We need the inner member of a telescoping drive shaft. It slides in an outer tube whose bore is a 20 mm radius circle with three lobes. Two have 9.5 mm radius, centred 17.5 mm out at ±60°. The third, opposite, is a flat lobe: 9.5 mm radii centred 15.5 mm out and 2 mm either side of its middle. The hollows between have 9 mm radius.

Taking the tube's fixed end as zero, a yoke grips the first 44 mm in a socket cut to match, with a 10 mm cross pin at 21 mm. Closed, the other yoke's face is at 375 mm, and the tube must not pass it. Opened by 200 mm, a third of the tube must still overlap.

Torque peaks at 1,070 Nm, and at up to 2,230 Nm when the overload coupling lets go. It slides greased, under load. Dealers shorten it with a hacksaw. Volume: 20,000 a year.

A hacksaw rules out hardening, so this is plain S355, roll-formed from strip, seam-welded and drilled. The seam keeps away from the pin hole, and its bead has to come off the outside, where the tube slides.

The outline follows the outer tube's bore 0.4 mm inside it all round. That gives 0.8 mm of total play, and the flat lobe lets the tube in one way only.

The wall is 5 mm. Its middle line encloses about 1,175 mm², so the shear stress is 1,070,000 / (2 × 1,175 × 5) = 91 MPa in work and at most about 190 MPa when the coupling lets go, against a shear yield near 205. The lobes keep an inside radius of 4.1 mm, 0.8 of the wall, which a tube mill can form.

At 375 mm long it just reaches the other yoke's face when closed. Opened by 200 mm, 131 mm still overlap. One 10 mm hole goes through both walls, 21 mm from the end.

CAD program (FreeCAD, mm):

```python
"""Inner tube."""

import math

import FreeCAD as App
import Part
from FreeCAD import Vector

JOINT_SPACING = 560
TUBE_R, TUBE_LOBE_R, HOLLOW_R, LOBE_AT, FLAT_LOBE_AT, FLAT_LOBE_W = 24, 13.5, 5, 17.5, 15.5, 4
TUBE_L, OUTER_WALL, INNER_WALL, TUBE_PLAY = 375, 4, 5, 0.4  # the inner lobes keep an inside radius of 0.8 walls, as tube mills form it
INNER_INSET = OUTER_WALL + TUBE_PLAY
INNER_FACE = 111
OUTER_FACE = 118
SPRING_PIN_D = 10
SPRING_PIN_AT = 23
SOCKET_DEPTH = TUBE_L - (JOINT_SPACING - INNER_FACE - OUTER_FACE)
TUBE_HOLE_AT = SOCKET_DEPTH - SPRING_PIN_AT


def tube_outline(inset):
    """The three-lobed outline, so far inside that of the outer tube; the flat lobe points to -u."""
    # u runs along Y, v along Z
    round_lobe = Vector(0, LOBE_AT * math.cos(math.radians(60)), LOBE_AT * math.sin(math.radians(60)))
    flat_lobe = Vector(0, -FLAT_LOBE_AT, FLAT_LOBE_W / 2)
    hollow_at = TUBE_R + HOLLOW_R

    # the ends of the hollows on the +v side, counterclockwise
    upper = []
    for lobe, side in ((round_lobe, -1), (round_lobe, 1), (flat_lobe, -1)):
        spread = math.acos(
            (hollow_at**2 + lobe.Length**2 - (TUBE_LOBE_R + HOLLOW_R) ** 2) / (2 * hollow_at * lobe.Length)
        )
        angle = math.atan2(lobe.z, lobe.y) + side * spread
        hollow = Vector(0, hollow_at * math.cos(angle), hollow_at * math.sin(angle))
        on_tube = hollow * ((TUBE_R - inset) / hollow_at)
        on_lobe = lobe + (hollow - lobe).normalize() * (TUBE_LOBE_R - inset)
        upper += [on_tube, on_lobe] if side < 0 else [on_lobe, on_tube]
    lower = [Vector(0, p.y, -p.z) for p in reversed(upper)]

    flat_u = -FLAT_LOBE_AT - TUBE_LOBE_R + inset
    start = Vector(0, flat_u, FLAT_LOBE_W / 2)
    last = Vector(0, flat_u, -FLAT_LOBE_W / 2)
    edges = [Part.LineSegment(start, last).toShape()]

    # each arc leaves along the tangent at the end of the edge before it
    tangent = Vector(0, 0, -1)
    for point in lower + upper + [start]:
        chord = point - last
        along = Vector(chord).normalize()
        to_middle = (tangent + along).normalize()
        middle = last + to_middle * (chord.Length / 2 / to_middle.dot(along))
        edges.append(Part.Arc(last, middle, point).toShape())
        tangent = along * (2 * tangent.dot(along)) - tangent
        last = point
    return Part.Face(Part.Wire(edges))


inset = INNER_INSET
wall = INNER_WALL

body = tube_outline(inset).extrude(Vector(TUBE_L, 0, 0))
bore = tube_outline(inset + wall).extrude(Vector(TUBE_L, 0, 0))
pin_hole = Part.makeCylinder(
    SPRING_PIN_D / 2, 4 * TUBE_R, Vector(TUBE_HOLE_AT, -2 * TUBE_R, 0), Vector(0, 1, 0)
)

result = body.cut(bore).cut(pin_hole)
Part.show(result)
```
